The welded base frame of an industrial robot needs an upright at each rear corner, standing on an 80 mm wide skid whose top is 125 mm above the floor and carrying a 480 mm square top plate whose underside is at 384.5 mm and which has a 6 mm vent hole over each upright's hollow. The upright stands 200 mm from the frame's centre both ways, and 40 mm wide beams, 320 mm long and with their outer faces 234 mm from the centre, butt against its two inward sides. It carries up to 5 kN up or down and 1 kN sideways when the arm stops hard; nothing else is fixed to it, the plate's bearing seat is machined after welding, and 200 are needed a year for indoor use.

The frame is welded, so I take S235 square tube and saw it to 259.5 mm, the distance from skid to plate. No holes are needed, as the plate's hole vents the tube while it is welded shut.

The beams set the section. An 80 mm tube on the 200 mm centre spans 160 to 240 mm, so the 320 mm beams just meet it. With a 6 mm corner radius its flat side ends at 234 mm, exactly where the beams' outer faces lie. A 60 mm tube would miss the beam ends by 10 mm.

A 3 mm wall is ample. The section is about 900 mm², so 5 kN gives under 6 MPa. Taken as a cantilever, 1,000 N × 259.5 mm on a modulus of 22,000 mm³ gives 12 MPa. Since the seat is machined after welding, an ordinary saw cut is accurate enough.

The model, in CadQuery:

```python
"""Rear post, built about its own axis; z = 0 is the skid's top, 125 above the floor."""

import cadquery as cq

FRAME_TOP = 395
TOP_PLATE = 12
RING_FACING = 1.5
POST = 80
TUBE_WALL = 3
TUBE_CORNER = 6
RAIL = (80, 45)
SKID_TOP, POST_TOP = RAIL[1] + POST, FRAME_TOP + RING_FACING - TOP_PLATE


def square_tube(w, h, length, wall=TUBE_WALL):
    outer = cq.Workplane("XY").rect(w, h).extrude(length).edges("|Z").fillet(TUBE_CORNER)
    bore = (
        cq.Workplane("XY")
        .rect(w - 2 * wall, h - 2 * wall)
        .extrude(length)
        .edges("|Z")
        .fillet(TUBE_CORNER - wall)
    )
    return outer.cut(bore)


result = square_tube(POST, POST, POST_TOP - SKID_TOP)
```
